A walker's table frame is pitched 5°, while the lifting boxes that carry it are level. One small piece on each side must fill the gap and pass the load down, 10 a year.

Measure from the column's axis, rearward. Below is the level top edge of a box cheek, 6 mm thick and straight as far as 133 mm. Above is the underside of the rail's flange: 14.0 mm higher at the axis and falling 5° toward the rear. The rail's upright web runs against the cheek's outer face, and its inside bend has a 3 mm radius.

The rail also hangs on a screw 24 mm ahead of the axis. When a patient pushes up from a chair, 500 N acts on the rail 502 mm behind the axis. The piece stays on the rail when the table is lifted off.

The farther back the seat stands, the less it has to carry, so I put it near the cheek's rear end, from 88 to 128 mm. About the front screw the handle's moment is 500 N × 526 mm = 263 N m. At the seat's middle, 132 mm from that screw, this makes 2.0 kN, or 17 MPa on 40 × 3 mm.

The shape follows from the gap: a wedge 6.3 mm high in front and 2.8 mm behind. Laser cutting gives the slope directly from 3 mm S235, so nothing is milled.

It is welded under the flange, so it can't get lost when the table comes off. At 3 mm thick it stands on the inner half of the cheek and leaves the outer 3 mm free for the rail's bend radius.

The model, in CadQuery:

```python
"""Rail seat."""

import math
import cadquery as cq

THICK = 3
RAISED = 290
UPPER_L = 490
HEAD_T = 8
UPPER_CLOSED = 193
DECK_T = 8
LID_H = 35
TABLE_Z = 1040
TABLE_PITCH = 5
RAIL_SEAT = (88, 128)


def cos(a):
    return math.cos(math.radians(a))


def tan(a):
    return math.tan(math.radians(a))


UPPER_Z = UPPER_CLOSED + RAISED
HEAD_Z = UPPER_Z + UPPER_L + HEAD_T
DECK_Z = HEAD_Z + DECK_T

CHEEK_TOP = DECK_Z + LID_H - 1


def make_rail_seat():
    """Stands between the pitched rail's flange and the rear end of the level motor box; x runs rearward"""
    front, rear = ((y, TABLE_Z - THICK / cos(TABLE_PITCH) - y * tan(TABLE_PITCH) - CHEEK_TOP) for y in RAIL_SEAT)
    return (
        cq.Workplane("XY")
        .polyline([(front[0], 0), (rear[0], 0), rear, front])
        .close()
        .extrude(THICK)
    )


result = make_rail_seat()
```
